Two covers close the underside of a robot's belt deck and keep hands and dust from its wiring. Each spans one half. With the deck's centre as datum, that half runs from the middle line to a side plate 247 mm away, and between two end members at ±260 mm. The side plate ends 3 mm above the deck's underside; below it, the edge of its plastic rail stands in the same plane and bounds the opening. The mounting ledges and beams lie 2 mm above the deck's underside, with M4 threads at (40, ±252), (210, ±252) and (170, ±75) mm. A column plate 190 mm square, with 12 mm corners, is bolted up in the centre and stays there when a cover is taken off. The cover carries only its own weight. 2,000 a year.

With only its own weight to bear, the cover can be as thin as its seat allows. Aluminium sheet of 2 mm fills the step, so the underside is flush. 5052-H32 needs no coat in a dry hall. The outline is flat and laser-cut, with no tool to pay for, and its edges are broken for the hands that remove it.

The sheet measures 245.6 × 518.6 mm, which leaves 0.7 mm to the rail's edge, the end members and the middle line. A notch follows the column plate with 1 mm to spare. Because the notch is open toward the middle, the cover drops a little and slides out sideways while the deck stays bolted on.

Six 4.5 mm holes take M4 screws. Two of them hold the sheet to the beams, so it cannot sag or rattle between its ends. The outline is symmetrical, so the same piece turned half round fits the other side.

The model, in CadQuery:

```python
"""Deck cover."""

import cadquery as cq

SIDES = (1, -1)  # right then left, or front then rear
COVER_T = 2  # the deck's two bottom covers
HEAD_W = 190
HEAD_CORNER = 12
DECK_W = 540
RAIL_L = 600
RAIL_T = 23
SIDE_X = DECK_W / 2 - RAIL_T  # inner face of the side plates
MEMBER_FOOT = 40
MEMBER_LIP = 16
LIP_SCREW_XS = (40, 210)
COVER_SCREW_X = 170
COVER_GAP = 0.7
LIP_SCREW_IN = MEMBER_FOOT + MEMBER_LIP / 2
BEAM_Y = 75
CLEAR = {3: 3.4, 4: 4.5, 5: 5.5, 6: 6.6, 8: 9}
COVER_SCREWS = [(x, s * (RAIL_L / 2 - LIP_SCREW_IN)) for s in SIDES for x in LIP_SCREW_XS] + [(COVER_SCREW_X, s * BEAM_Y) for s in SIDES]


def make_deck_cover():  # notched round the head plate, so that it comes off with the deck in place
    head = (
        cq.Workplane("XY")
        .rect(HEAD_W + 2, HEAD_W + 2)
        .extrude(COVER_T)
        .edges("|Z")
        .fillet(HEAD_CORNER + 1)
    )
    return (
        cq.Workplane("XY")
        .center(SIDE_X / 2, 0)
        .rect(SIDE_X - 2 * COVER_GAP, RAIL_L - 2 * (MEMBER_FOOT + COVER_GAP))
        .extrude(COVER_T)
        .edges("|Z")
        .fillet(2)
        .cut(head)
        .faces(">Z")
        .workplane(origin=(0, 0, COVER_T))
        .pushPoints(COVER_SCREWS)
        .hole(CLEAR[4])
    )


result = make_deck_cover()
```
